Spray liquid runs down this piece from a swinging joint beside a drone's arm to a tee with two nozzles. It also carries the tee, and the operator takes hold of it to swing the nozzles up. Distances are measured down from the joint's pivot.

- Upper seat: a bore of 14.2 mm, floor at 24 mm, mouth at 44 mm.
- Lower seat: a bore of 14.2 mm, floor at 208 mm, mouth at 187 mm.
- Both are nylon seats for bonding.
- Flow: 2.5 litres a minute at 3.5 bar.
- Wet with farm chemicals inside and out, rinsed daily.
- 8,000 a year.

Between the two seat floors lie 184 mm, and a straight tube of that length both supports the nozzles and serves as the pipe. No separate hose can then snag or chafe.

14 mm tube leaves 0.2 mm in the bores for adhesive. With a 1.5 mm wall the bore is 11 mm, and 2.5 litres a minute pass at 0.44 m/s. Pressure hardly loads it: 0.35 MPa x 5.5 / 1.5 gives 1.3 MPa round the wall. The wall is there for handling.

I saw it from 6061-T6 stock, tumble off the burrs, which would scrape the adhesive out of the seats, and anodise it against the chemicals. It needs no holes or threads, since both ends are bonded.

The part in CadQuery (millimetres):

```python
"""Drop rod. Z runs up from its lower end, which lies 208 mm below the joint's pivot."""

import cadquery as cq

ROD_DROP = 219
ROD_D = 14
KNUCKLE_SEAT = 24
BRANCH_SEAT = 7
PIPE_WALL = 1.5

ROD_L = ROD_DROP - KNUCKLE_SEAT - BRANCH_SEAT - 4

result = (
    cq.Workplane("XY")
    .circle(ROD_D / 2)
    .circle(ROD_D / 2 - PIPE_WALL)
    .extrude(ROD_L)
)
```
